The drive in a drone's arm needs a lid that keeps fingers off the gears and comes away for repair while the body stays shut. Take x outward from the rotor's axis and z up from the foot.

The lid meets the lower half of the arm at z 53.5, where the beam is 13 mm wide and the pod 32 mm across. It must press on a drive plate whose top is at z 54.7. Screws of 1.7 mm come from below at x -28.5 and 12.3, with their heads seated at z 49.4; they are 6 and 10 mm long. Round the first, the plate has a 3.9 mm hole and the lower half a 3.8 mm socket. Under it turn a 19.6 mm gear, up to z 62.3, and at x -11.25 a pinion, up to z 64.3, above a motor that sheds 2.2 W. The gear's 5.4 mm neck rises through the lid. Blades sweep above z 69, and the body ends at x -43. Four 0.9 mm leads along the beam need a strain relief at x -37, where a rib of the lower half comes up to z 53.15. Each drone takes four, 400,000 a year.

An ABS moulding with 1 mm walls follows the drive closely, because only a little height is left under the blades. A round lid covers the gear, and a separate hood rises to z 67.8 over the pinion, about 1.5 mm below the blades.

The cover ends at x -42.6, 0.4 mm short of the body, so it lifts straight off once the propeller and two screws are out. Both screw bosses stop at z 54.7 and clamp the drive plate. The one at x -28.5 continues as a 3.6 mm spigot through the plate and lines the parts up.

The neck passes a 6.4 mm hole, 0.5 mm clear all round. Four slots 1.6 mm wide in the hood let out the motor's heat, and they open upward so that the mould needs no slide.

A cross rib comes down to z 53.85 to press on the leads. The beam's top is 1.5 mm thick, which leaves 1 mm under a truss pattern 0.5 mm deep.

CAD program (CadQuery, mm):

```python
"""Arm cover. Upper half of the arm, with the pod's lid and the motor's hood. With the propeller off, two screws free it, and with it the drive."""

import math
import cadquery as cq

SEAM = 53.5                          # where all upper and lower halves meet
WALL = 1.0
DRAFT = 1.0
ARM_HALF = 6.5
ARM_HIGH = 57.6
PIVOT_X = -51
COVER_END = -42.6                    # short of the body, so that the cover lifts off with the body shut
POD_R, LID_R, LID_TOP, LID_CROWN = 16.3, 14.9, 63.6, 65.2
COLLAR_R, COLLAR_FOOT, COLLAR_TOP, COLLAR_NOTCHES = 6, 6.9, 67.4, 6
POD_FLOOR = 32
CUP_ROWS = [(POD_FLOOR, -16.3, 5.5, -7.6, 6.9), (36, -18.6, 5.6, -5.8, 9.2), (40.5, -21.3, 5.7, -3.9, 11.4),
            (45, -25.2, 5.8, -2.3, 13.3), (49, -31.5, 5.9, -1.1, 14.8), (SEAM, -33, 6, 0, 16.1)]
HOOD_ROWS = [(56, -22.4, 5.2, 10), (66.2, -19.8, 3.6, 7.4), (67.8, -18, 2.6, 5.6)]
HOOD_END, HOOD_CORNER = -4, 2.4
SLOT_W, HOOD_SLOT_LOW = 1.6, 60.4
TRUSS_X, TRUSS_PITCH, TRUSS_BAYS, TRUSS_DEEP = -39.2, 3.55, 5, 0.5
BEAM_SCREW, NOSE_SCREW = (-28.5, 0), (12.3, 0)
ARM_SEAT = 49.4                      # under the heads of the arm's screws
PILOT_D = 1.35
BOSS_D = 3.6
WEB = 1.1
GRIP_X, GRIP_Z, GRIP_GAP = -37, 53.5, 0.7    # two cross ribs pinch the leads here, side by side
GEAR_NECK = 5.4
PLATE_T = 1.2
LEAD_IN = 0.3


def tan(degrees):
    return math.tan(math.radians(degrees))


def polar(radius, degrees):
    return radius * math.cos(math.radians(degrees)), radius * math.sin(math.radians(degrees))


def rod(x, y, z0, z1, d):
    return cq.Workplane("XY", origin=(x, y, z0)).circle(d / 2).extrude(z1 - z0)


def peg(x, y, root, tip, d, draft=DRAFT):
    """A drafted boss, or the pin that cores a hole: d across at its tip."""
    high = abs(tip - root)
    return cq.Workplane(obj=cq.Solid.makeCone(d / 2 + high * tan(draft), d / 2, high,
                                              cq.Vector(x, y, root), cq.Vector(0, 0, tip - root)))


def pad(x0, x1, y0, y1, root, tip, draft=0.6):
    """A drafted rib or block that hangs from its root, with these sizes at its tip."""
    high = root - tip
    grow = high * tan(draft)
    w, l = abs(x1 - x0), abs(y1 - y0)
    return (
        cq.Workplane("XY")
        .wedge(w + 2 * grow, high, l + 2 * grow, grow, grow, grow + w, grow + l, centered=(True, False, True))
        .rotate((0, 0, 0), (1, 0, 0), -90)
        .translate(((x0 + x1) / 2, (y0 + y1) / 2, root))
    )


def tangent_angle(end, half, centre, radius):
    """Where the straight side of a pod's section leaves its round side."""
    return math.degrees(math.atan2(half, end - centre) - math.acos(radius / math.hypot(end - centre, half)))


def lid_skin(wall):
    base = SEAM - wall / 2
    high = ARM_HIGH - 1.5 * wall - base
    profile = (
        cq.Sketch()
        .polygon([(0, base), (POD_R - wall, base), (LID_R - wall, LID_TOP + 0.2 - 0.9 * wall),
                  (COLLAR_FOOT - 1.3 * wall, LID_CROWN - wall), (COLLAR_R - 1.3 * wall, COLLAR_TOP - wall),
                  (0, COLLAR_TOP - wall), (0, base)])
        .vertices(">>X[-2]")
        .fillet(1.6 - wall)
    )
    drum = cq.Workplane("XZ").placeSketch(profile).revolve(360, (0, 0, 0), (0, 1, 0))

    x, y = polar(POD_R - 0.15 - wall, tangent_angle(*CUP_ROWS[-1][1:]))
    end, half = CUP_ROWS[-1][1], CUP_ROWS[-1][2] - wall
    deck = (
        cq.Workplane("XY", origin=(0, 0, base))
        .polyline([(x, y), (end, half), (end, -half), (x, -y)])
        .close()
        .extrude(high, taper=8)
    )

    sections = []
    for k, (z, back, narrow, wide) in enumerate(HOOD_ROWS):
        z, back = z - wall * (1, 0.6, 1)[k], back + wall * (0.8, 0.9, 0.5)[k]
        narrow, wide = narrow - wall * (0.6, 0.6, 0.3)[k], wide - wall * (0.8, 0.9, 0.5)[k]
        corners = [(HOOD_END - 2 * k - wall, wide), (back + 4, narrow + 2.6), (back, narrow)]
        points = [cq.Vector(x, y, z) for x, y in corners] + [cq.Vector(x, -y, z) for x, y in reversed(corners)]
        section = cq.Face.makeFromWires(cq.Wire.makePolygon(points, close=True))
        rear = sorted(section.Vertices(), key=lambda v: v.X)[:4]
        sections.append(section.fillet2D(HOOD_CORNER - 0.7 * wall, rear).outerWire())
    hood = cq.Workplane(obj=cq.Solid.makeLoft(sections, True))

    x0, x1 = PIVOT_X + wall, -22
    beam = (
        cq.Workplane("XY", origin=((x0 + x1) / 2, 0, base))
        .rect(x1 - x0, 2 * (ARM_HALF - wall))
        .extrude(high, taper=DRAFT)
    )
    return drum.union(deck).union(hood).union(beam)


def hood_slots():
    """Two slots in the hood's end and one in each cheek."""
    end = [pad(-25, -18.7, y - SLOT_W / 2, y + SLOT_W / 2, COLLAR_TOP + 2, HOOD_SLOT_LOW) for y in (1.7, -1.7)]
    return end + [pad(-16.9, -16.9 + SLOT_W, s * 4.7, s * 12, COLLAR_TOP + 2, HOOD_SLOT_LOW) for s in (1, -1)]


clamp = SEAM + PLATE_T
room = (
    lid_skin(WALL)
    .cut(peg(*BEAM_SCREW, COLLAR_TOP, clamp, BOSS_D + 2))
    .cut(peg(*NOSE_SCREW, COLLAR_TOP, clamp, BOSS_D))
    .cut(pad(NOSE_SCREW[0], POD_R, -1.2, 1.2, COLLAR_TOP, clamp))
    .cut(pad(GRIP_X - 0.45, GRIP_X + 0.45, -ARM_HALF, ARM_HALF, ARM_HIGH, GRIP_Z + GRIP_GAP / 2))
)

cover = lid_skin(0).cut(room).cut(pad(PIVOT_X - 12, COVER_END, -12, 12, ARM_HIGH + 1, SEAM - 1))
for slot in hood_slots():
    cover = cover.cut(slot)

spigot = peg(*BEAM_SCREW, ARM_HIGH - WALL, ARM_SEAT + WEB, BOSS_D).faces("<Z").edges().chamfer(LEAD_IN)
notches = (
    cq.Workplane("XY", origin=(0, 0, COLLAR_TOP))
    .polarArray(COLLAR_R + 0.2, 180 / COLLAR_NOTCHES, 360, COLLAR_NOTCHES)
    .rect(1.6, 1.1)
    .extrude(-0.9)
)
cover = (
    cover.union(spigot)
    .cut(rod(*BEAM_SCREW, ARM_SEAT, ARM_SEAT + 6.6, PILOT_D))
    .cut(rod(*NOSE_SCREW, clamp, ARM_SEAT + 11.4, PILOT_D))
    .cut(rod(0, 0, LID_TOP, COLLAR_TOP, GEAR_NECK + 1))
    .cut(notches)
)

for k in range(TRUSS_BAYS):
    x, y = TRUSS_X + k * TRUSS_PITCH, (ARM_HALF - 1.4) * (-1) ** k
    cover = cover.cut(
        cq.Workplane("XY", origin=(x, 0, ARM_HIGH))
        .polyline([(1 - TRUSS_PITCH, y), (TRUSS_PITCH - 1, y), (0, -0.65 * y)])
        .close()
        .extrude(-TRUSS_DEEP)
    )

result = cover
```
